- Job: stand inside the coil spring that presses a robot's drive wheel to the floor, and hold the spring's upper seat at an adjustable height.
- Datum: top of the floor plate, which is 6.35 mm thick with a 5.5 mm hole under the post.
- The wheel's arm swings round the post, which passes through a slot 11 mm wide.
- Two rubber sleeves of 9 mm bore must grip it: one from 0 to 12.8 mm, one from 87.9 to 169.7 mm.
- The seat, tapped M8, fills 169.7 to 179.7 mm, with a 4 mm lock nut above. It must also screw down by 10 mm.
- A deck lies 196 mm up.
- Spring and rubber together pull upward with up to 300 N.
- Damp air with disinfectant mist.
- 2,400 a year.

The slot and the rubber bores set the shank. Bar of 9.525 mm keeps its stock diameter, leaves 0.7 mm each side in the slot and stretches the 9 mm rubber by half a millimetre, enough to hold it.

The post is turned from stainless 303, which cuts freely and needs no plating in the mist. Its foot is tapped M5, 13 mm deep, for a screw from under the plate, so nothing stands out around it where the lower rubber sits.

The top 32 mm are M8. The thread starts at 156 mm, which lets the seat come down 10 mm with its lower face still above the run-out. The post ends at 188 mm, 4 mm above the lock nut and 8 mm under the deck. At 300 N the M8 core, about 33 mm², sees 9 MPa, so strength does not decide the size.

The model, in build123d:

```python
"""Guide post."""

from build123d import *

TAP_SPARE = 3
ROD_D, ROD_L, ROD_THREAD, ROD_THREAD_L, ROD_FOOT_THREAD = 9.525, 188, 8, 32, 13
UP = (Align.CENTER, Align.CENTER, Align.MIN)


def turned(*profile):
    """A half section (r, z), ready to revolve about z."""
    with BuildSketch(Plane.XZ) as section:
        Polygon(*profile, align=None)
    return section.sketch


r, t = ROD_D / 2, ROD_THREAD / 2
with BuildPart() as rod:
    revolve(turned((0, 0), (r, 0), (r, ROD_L - ROD_THREAD_L), (t, ROD_L - ROD_THREAD_L), (t, ROD_L - 1), (t - 1, ROD_L), (0, ROD_L)), Axis.Z)  # M8 on top
    Cylinder(5 / 2, ROD_FOOT_THREAD, align=UP, mode=Mode.SUBTRACT)  # M5
    Cylinder(4.2 / 2, ROD_FOOT_THREAD + TAP_SPARE, align=UP, mode=Mode.SUBTRACT)

result = rod.part
```
